- Roof of a folding camera drone; also the upper jaw of both front arm hinges. 30,000 a year, used outdoors in dry weather.
- Datum: floor under the rotors' middle; x right, y forward, z up, mm.
- Hull: meets the roof at z 66 to 70 along the body, rising toward the nose. Its 2.6 mm screw holes are at (±26, -61) and (±26, 8), where a 1.5 mm deck lies on it and gives the seat at z 68, and at (±25, 78), seat z 71.6. A tongue 0.7 mm wide and 1 mm high stands on each of its sides from y -52 to 26.
- Front hinges: axes at (±40.5, 54), jaw face z 66.2. A 3 mm pin ends there in an M2 thread 3.5 long. Each arm puts 50 N sideways on it, and a spring in the arm pushes the jaw up with 38 N, or 53 N while the arm folds.
- Sensor head: 35.5 mm across at (0, 34), slides up through the roof and looks out above z 102.
- Two 2 mm guide rods at (±13, 53) end at z 93.5; up to 27 N fore and aft on their upper ends. The head's carriage runs on them, its top up to z 91.5.
- Satellite receiver: holes at (±13, 73.5), top face z 89.
- Badge and head bezel, 1.1 mm thick, lie on the back.
- Gimbal: rides on soft dampers in the nose and may rise 1.5 mm before the roof stops it. Its damping plate's top face is at z 79.6, to be stopped at (±12, 111); its board's screw heads reach z 85.4 at (±16.5, 93).
- Three lamp boards, 9 x 6 mm, are glued upright in the nose at x -21, 0 and 21, rear faces y 108.5, middles z 91.2.
- Nose trim, 3 mm deep, is glued to the roof's front edge and closes the front.

The roof has to hold hinges and rods as well as keep coarse dirt out, so most of its shape is inside. It is moulded in PC-ABS, which is tough and takes thread-forming screws, with 1.6 mm walls and 0.6° of draft. The lobes at the tail's corners are cut off at x 32, flush with the hull's sides, and behind along the tail's slanting faces, which leaves 1.6 mm there. Rounded out to x 35.2, they would be solid outside the hull's sides and about 4.8 mm thick, three times the wall, so they would sink and slow the moulding.

Bosses 4 mm across reach down to the seats on deck and hull. Those at the nose and the front lugs have ribs against the arms' thrust. Each hinge jaw is a hollow block round a boss with a 3 mm hole for an M2 heat-set insert, since a thread in plastic would not last under the pin.

The rods end in 2.05 mm bores with lead-ins. Ribs tie their bosses forward to the receiver's, and an arched rib at y 63.2 spans the roof to take the 27 N. The head's hole is 36.9 mm, which leaves 0.7 mm all round. This gap is open, as are the aircraft's cooling slots, so fine dust gets in. Badge and bezel lie in recesses 0.6 mm deep.

CAD program (CadQuery, mm):

```python
"""Upper shell."""

import math
import cadquery as cq

WALL = 1.6
DRAFT = 0.6
SHELL_PILOT = 1.6
SHELL_BOSS = 4.0
SMALL_PILOT = 1.3
SMALL_BOSS = 3.6
WAIST, NOSE_HALF = 32, 41.7
SEAM = [(-100, 66), (-70, 66), (-62, 70), (27, 70), (42, 66.2), (68, 66.2), (85, 75.5), (101, 78.5), (140, 84)]  # y, z
SEAM_Z = 70
SEAM_TONGUE, SEAM_RUN = (0.7, 1), (-52, 26)  # on the hull's straight sides: wide and high, from and to
ROOF = [(-92, 17, 77.2, 15, 0.3), (18, 19, 92.8, 24, 0.4), (128, 21.5, 99.1, 19, 0.9)]  # y, ridge x, ridge z, slope of the side facet, step
CROWN = 1.3
TAIL = [(12, -86, 30), (23.2, -84.7, 3), (WAIST, -70.8, 3)]
TAIL_ROLL = [(-85, 60), (-84.3, 72.5, 14), (-72, 81.7, 25), (-20, 91)]  # y, z
BACK = [[(-92, WAIST, 2.5, 4), (-32, WAIST, 2.5, 4.5), (27, WAIST, 2.8, 6.5)],
        [(27, WAIST, 2.8, 6.5), (36, 36.2, 6.6, 8), (48, NOSE_HALF, 2.2, 3.8)],
        [(48, NOSE_HALF, 2.2, 3.8), (88, NOSE_HALF, 1.8, 2.8), (128, NOSE_HALF, 1.8, 2.8)]]
NOSE = [(NOSE_HALF + 2, 99), (22.5, 122, 3), (11, 125.8, 40)]
TRIM_DEPTH = 3
EAR = [(-42, 24.5, 6, 5.5), (-56, 25.5, 7.5, 7), (-68, 26.5, 8.8, 8.4), (-86, 26.5, 8.8, 8.4)]  # y, centre x, half width, half height
EAR_Z = 74.5
EAR_CUT = [(10, -72), (23.2, -84.7, 1.5), (WAIST, -70.8), (WAIST, -30), (10, -30)]  # along tail and hull; outside them the lobes would be solid
BADGE = [(16.3, -44.5, 0.8), (15.7, -64.5, 5)]
BEZEL = [(17, 16, 0.8), (17, 60, 9)]
INLAY_SUNK = 0.6
BEZEL_RING = 39
BAY_Y = 70
BAY_Z = 70
LUGS = [(s * 26, y) for y in (-61, 8) for s in (1, -1)]
NOSE_SCREWS = [(s * 25, 78) for s in (1, -1)]
DECK_Z = 66.5
DECK_T = 1.5
FRONT = dict(pivot=(40.5, 54), root=52.2)
ROOT_H = 13.8
FORK_PLAY = 0.2
LAMP_RIB = 2.2
PLATE_UNDER, PLATE_THICK = 78, 1.6  # damping plate
LIFT_STOPS, FLOAT = [(s * 12, 111) for s in (1, -1)], 1.5  # posts in the roof stop the gimbal before it can leave its dampers
HEAD_Y = 34
HEAD_D = 35.5
HEAD_GAP = 0.7
RODS, ROOF_RIB_Y = [(s * 13, 53) for s in (1, -1)], 63.2
CARRIAGE_TOP = 91.5
GIMBAL_BOARD, GIMBAL_BOARD_AT = (44, 22, 1), (0, 93, 83)
GIMBAL_BOARD_SCREWS = [(s * 16.5, GIMBAL_BOARD_AT[1]) for s in (1, -1)]
GPS_AT, GPS_SCREWS = (0, 73.5, 88), [(s * 13, 73.5) for s in (1, -1)]
NOSE_RIB_Y = 108.5
NOSE_LAMPS = (-21, 0, 21)
PLANES = {
    "x": lambda at: cq.Plane.named("YZ", (at, 0, 0)),
    "y": lambda at: cq.Plane.named("XZ", (0, at, 0)),
    "z": lambda at: cq.Plane.named("XY", (0, 0, at)),
}


def slope(degrees):
    return math.tan(math.radians(degrees))


def both(half):
    """An outline from its right half."""
    return [*half, *[(-p[0], *p[1:]) for p in reversed(half)]]


def rect(u0, u1, v0, v1, r=0):
    return [(u0, v0, r), (u1, v0, r), (u1, v1, r), (u0, v1, r)]


def outline_edges(points, plane, inset):
    """Lines and arcs round the points, with their corner radii, moved inward by inset."""
    spots = [cq.Vector(p[0], p[1], 0) for p in points]
    turn = math.copysign(1, sum(a.cross(b).z for a, b in zip(spots, spots[1:] + spots[:1])))
    corners = []
    for k, (spot, point) in enumerate(zip(spots, points)):
        a, b = (spot - spots[k - 1]).normalized(), (spots[(k + 1) % len(spots)] - spot).normalized()
        na, nb = cq.Vector(-a.y, a.x, 0) * turn, cq.Vector(-b.y, b.x, 0) * turn
        tip = spot + (na + nb) * (inset / (1 + na.dot(nb)))
        if len(point) < 3 or not point[2]:
            corners.append([tip])
            continue
        radius = max(point[2] - inset * math.copysign(1, a.cross(b).z * turn), 0.2)
        half = math.acos(a.dot(b)) / 2
        leg = radius * math.tan(half)
        corners.append([tip - a * leg, tip + (b - a).normalized() * (radius * (1 / math.cos(half) - 1)), tip + b * leg])
    edges = []
    for corner, following in zip(corners, corners[1:] + corners[:1]):
        if len(corner) == 3:
            edges.append(cq.Edge.makeThreePointArc(*map(plane.toWorldCoords, corner)))
        edges.append(cq.Edge.makeLine(*map(plane.toWorldCoords, (corner[-1], following[0]))))
    return edges


def outline(points, plane, inset=0.0):
    return cq.Wire.assembleEdges(outline_edges(points, plane, inset))


def wall_face(low, high):
    """The face between two edges: a plane or a cone where they allow it, else ruled."""
    a, b, c, d = low.positionAt(0), low.positionAt(1), high.positionAt(1), high.positionAt(0)
    if low.geomType() == "LINE" and abs((b - a).cross(d - a).normalized().dot(c - a)) < 1e-8:
        return cq.Face.makeFromWires(cq.Wire.makePolygon([a, b, c, d], close=True))
    if low.geomType() == "CIRCLE":
        centre, end = low.arcCenter(), high.arcCenter()
        normal = (a - centre).cross(low.tangentAt(0)).normalized()
        skew = (low.tangentAt(0) - high.tangentAt(0)).Length + (low.tangentAt(1) - high.tangentAt(1)).Length
        if (end - centre).cross(normal).Length < 1e-8 and skew < 1e-8:
            profile = cq.Face.makeFromWires(cq.Wire.makePolygon([a, d, end, centre], close=True))
            wedge = cq.Solid.revolve(profile, math.degrees(low.Length() / low.radius()), centre, centre + normal)
            return cq.Workplane(obj=wedge).faces("%CONE").val()
    return cq.Face.makeRuledSurface(low, high)


def ruled(*rings):
    """The solid through rings of edges."""
    walls = [wall_face(*edges) for low, high in zip(rings, rings[1:]) for edges in zip(low, high)]
    ends = [cq.Face.makeFromWires(cq.Wire.assembleEdges(ring)) for ring in (rings[0], rings[-1])]
    return cq.Solid.makeSolid(cq.Shell.makeShell([ends[0], *walls, ends[1]]))


def Pad(points, a, b, axis="z", draft=DRAFT, inset=0.0):
    """An outline extruded along an axis from a to b, narrowing by its draft."""
    start, end = PLANES[axis](a), PLANES[axis](b)
    if draft:
        return ruled(outline_edges(points, start, inset), outline_edges(points, end, inset + abs(b - a) * slope(draft)))
    return cq.Solid.extrudeLinear(cq.Face.makeFromWires(outline(points, start, inset)), end.origin - start.origin)


def Taper(rows):
    """A ruled loft through (level, outline) rows."""
    return ruled(*[outline_edges(points, PLANES["z"](level), 0) for level, points in rows])


def Boss(d, a, b, draft=DRAFT):
    """A round boss from its root a to its tip b, where it is d across."""
    start, way, length = cq.Vector(0, 0, a), cq.Vector(0, 0, b - a), abs(b - a)
    if draft:
        return cq.Solid.makeCone(d / 2 + length * slope(draft), d / 2, length, start, way)
    return cq.Solid.makeCylinder(d / 2, length, start, way)


def Bore(d, a, b, draft=0):
    """A hole from its mouth a to its floor b, where it is d across."""
    return Boss(d, a, b, draft)


def spread(shape, spots):
    """A copy of the shape at each spot."""
    return cq.Workplane("XY").pushPoints(spots).eachpoint(lambda loc: shape.moved(loc))


def pair(shape):
    """A right-hand body and its mirror image."""
    return shape.mirror("YZ", union=True)


def fork_z(arm):
    return arm["root"] + ROOT_H + FORK_PLAY


def ridge(y):
    """Ridge x, ridge z, facet slope and step at y, on parabolas through the rows of ROOF."""
    weights = [math.prod((y - q[0]) / (p[0] - q[0]) for q in ROOF if q is not p) for p in ROOF]
    return [sum(w * row[k] for w, row in zip(weights, ROOF)) for k in range(1, 5)]


def crown(y):
    x, z, fall, step = ridge(y)
    return 0, z - step + 1.5 * CROWN, 0.22 * x * x / CROWN


def back_section(y, half, bevel, drop, inset):
    """Across the back: a crowned strip, a step, a sloping facet, a bevel and the side."""
    x, z, fall, step = ridge(y)
    edge = z - (half - bevel - x) * slope(fall)
    strip = [(x, z - step)] if inset else [(x - 0.8, z - step), (x, z)]
    side = [(half - bevel, edge, 3), (half - (edge - drop - SEAM_Z) * slope(DRAFT), edge - drop, 3), (half + (SEAM_Z - 55) * slope(DRAFT), 55)]
    return outline([crown(y), *both([*strip, *side])], PLANES["y"](y), inset)


def under_strip(depth):
    """All that lies more than depth under the crowned strip."""
    rows = [(y, [crown(y), *both([(ridge(y)[0] - 0.8, ridge(y)[1] - ridge(y)[3]), (40, ridge(y)[1] - 9), (40, 20)])]) for y in (-92, 18, 128)]
    return cq.Solid.makeLoft([outline(points, PLANES["y"](y), depth) for y, points in rows])


def under_seam():
    return cq.Workplane(obj=Pad([*SEAM, (SEAM[-1][0], -30), (SEAM[0][0], -30)], -90, 90, "x", 0))


def behind_nose(depth):
    """All that lies more than depth behind the nose's face."""
    return cq.Workplane(obj=Pad(both([(60, -120), (60, 81.3), *NOSE]), 0, 130, draft=0)).translate((0, -depth, 0))


def ear(inset=0.0):
    """The lobe at each corner of the tail, cut off by a slanting face and at the hull's side."""
    sections = [
        cq.Wire.makeEllipse(half_w - inset, half_h - inset, cq.Vector(x, y, EAR_Z), cq.Vector(0, -1, 0), cq.Vector(-1, 0, 0))
        for y, x, half_w, half_h in EAR
    ]
    return cq.Workplane(obj=cq.Solid.makeLoft(sections)).intersect(Pad(EAR_CUT, 62, 90, draft=2, inset=inset))


def ear_room(inset):
    return ear(inset).intersect(Pad(TUB, SEAM[0][1], 90, inset=inset + 0.05))


def hinge_block(inset=0.0):
    """The upper jaw of the front fork."""
    x, y = FRONT["pivot"]
    slant = cq.Plane(origin=(x + 8, y, 76.8 - inset), xDir=(1, 0, -0.4), normal=(0.4, 0, 1))
    block = cq.Workplane(obj=Pad(rect(34, x + 8, y - 9.3, y + 13.4, 2.5), 60, 90, inset=inset))
    block = block.cut(cq.Workplane(slant).rect(100, 100).extrude(50))
    if not inset:
        block = block.faces(">Z").edges().fillet(1.5)
    return block


def back(inset=0.0):
    """The body of the upper shell, down to below its seam and on past the nose."""
    tail, waist, nose = [cq.Solid.makeLoft([back_section(*row, inset) for row in rows], k == 1) for k, rows in enumerate(BACK)]
    return (
        cq.Workplane(obj=tail)
        .union(waist)
        .union(nose)
        .intersect(Pad(both([*TAIL[:2], (WAIST + 17.6, -43), (60, 140)]), 50, 110, inset=inset - (66 - 50) * slope(DRAFT)))
        .intersect(Pad([(TAIL_ROLL[0][0], 40), *TAIL_ROLL[1:], (TAIL_ROLL[-1][0], 120), (150, 120), (150, 40)], -70, 70, "x", 0, inset))
    )


def seam_tongues(play=0.0):
    (wide, high), inner = SEAM_TONGUE, WAIST - WALL
    return pair(cq.Workplane(obj=Pad(rect(inner - 1, inner + wide + 0.1, *SEAM_RUN), SEAM_Z - 0.5, SEAM_Z + high + play, draft=5, inset=-play)))


TUB = both([*TAIL, (WAIST, 60, 3), (25.3, BAY_Y + 0.2, 2)])


def mirror_spots(*spots):
    return [(s * x, *rest) for x, *rest in spots for s in (1, -1)]


top = fork_z(FRONT)
pivots = mirror_spots(FRONT["pivot"])
lug_bosses = spread(Boss(SHELL_BOSS, 100, DECK_Z + DECK_T, draft=0.5), LUGS)
nose_bosses = spread(Boss(SHELL_BOSS, 100, BAY_Z + WALL, draft=0.5), NOSE_SCREWS)

# the room inside, less the bosses and ribs that stand in it
room = (
    back(WALL)
    .union(pair(hinge_block(WALL)))
    .union(pair(ear_room(WALL)))
    .cut(spread(Boss(6.4, 100, top - 9), pivots))
    .cut(lug_bosses)
    .cut(nose_bosses)
)
brace = Taper([(100, rect(-0.65, 0.65, -10, 10)), (77.5, rect(-0.42, 0.42, -2.4, 2.4))])
room = room.cut(spread(brace, [*NOSE_SCREWS, *LUGS[2:]]))  # braces the long bosses against the front arms' thrust
for x, y in NOSE_SCREWS:
    room = room.cut(Pad(rect(x, math.copysign(NOSE_HALF, x), y - 0.65, y + 0.65), 100, 80, draft=0.5))
room = room.cut(spread(Boss(SMALL_BOSS, 100, GPS_AT[2] + 1), GPS_SCREWS))
room = room.cut(spread(Boss(5, 100, CARRIAGE_TOP), RODS))
for (x, y), (_, ahead) in zip(RODS, GPS_SCREWS):
    room = room.cut(Pad(rect(x - 0.6, x + 0.6, y, ahead), 100, CARRIAGE_TOP + 0.3, draft=0.5))  # a load on the head pushes the rods sideways
arch = cq.Workplane(obj=Pad(rect(-NOSE_HALF, NOSE_HALF, ROOF_RIB_Y - 0.65, ROOF_RIB_Y + 0.65), 100, 75, draft=0.5))  # an arch from side to side
arch = arch.intersect(Pad(both([(NOSE_HALF + 1, 101), (NOSE_HALF + 1, 78), (21, 87.5, 20)]), ROOF_RIB_Y - 1, ROOF_RIB_Y + 1, "y", 0))
room = room.cut(arch)
lamp_rib = Pad(rect(-LAMP_RIB, LAMP_RIB, -1.3, 0.12), 100, 88, draft=0.5)  # carries a nose lamp
room = room.cut(spread(lamp_rib, [(x, NOSE_RIB_Y) for x in NOSE_LAMPS]))
for spots, z in ((LIFT_STOPS, PLATE_UNDER + PLATE_THICK), (GIMBAL_BOARD_SCREWS, GIMBAL_BOARD_AT[2] + GIMBAL_BOARD[2] + 1.4)):
    room = room.cut(spread(Boss(2.4, 100, z + FLOAT, draft=1), spots))

# all below the seam, less the bosses that reach through it
below = under_seam().union(seam_tongues(0.06)).cut(lug_bosses).cut(nose_bosses)

# the sunk beds of the badge and the bezel
inlay = (
    cq.Workplane(obj=Pad(both(BADGE), 70, 110, draft=0, inset=-0.1))
    .union(Pad(both(BEZEL), 70, 110, draft=0, inset=-0.1))
    .union(spread(Boss(BEZEL_RING + 0.2, 70, 110, draft=0), [(0, HEAD_Y)]))
    .cut(under_strip(INLAY_SUNK))
)

result = (
    back()
    .union(pair(ear()))
    .union(pair(hinge_block()))
    .cut(room)
    .cut(below)
    .intersect(behind_nose(TRIM_DEPTH))
    .cut(inlay)
    .cut(spread(Bore(HEAD_D + 2 * HEAD_GAP, 110, 85), [(0, HEAD_Y)]))
    .cut(spread(Bore(SHELL_PILOT, DECK_Z, DECK_Z + 7.5), LUGS))
    .cut(spread(Bore(SHELL_PILOT, BAY_Z, BAY_Z + 7.5), NOSE_SCREWS))
    .cut(spread(Bore(SMALL_PILOT, GPS_AT[2], GPS_AT[2] + 5.7), GPS_SCREWS))
    .cut(spread(Bore(2.05, CARRIAGE_TOP, CARRIAGE_TOP + 2.3), RODS))
    .cut(spread(Bore(2.05, CARRIAGE_TOP, CARRIAGE_TOP + 0.8, draft=40), RODS))  # leads the rod in
    # for an M2 heat-set insert, and cored on behind it
    .cut(spread(Bore(3, top - 0.1, top + 4.2), pivots))
    .cut(spread(Bore(2.3, top, top + 11, draft=1), pivots))
)
```
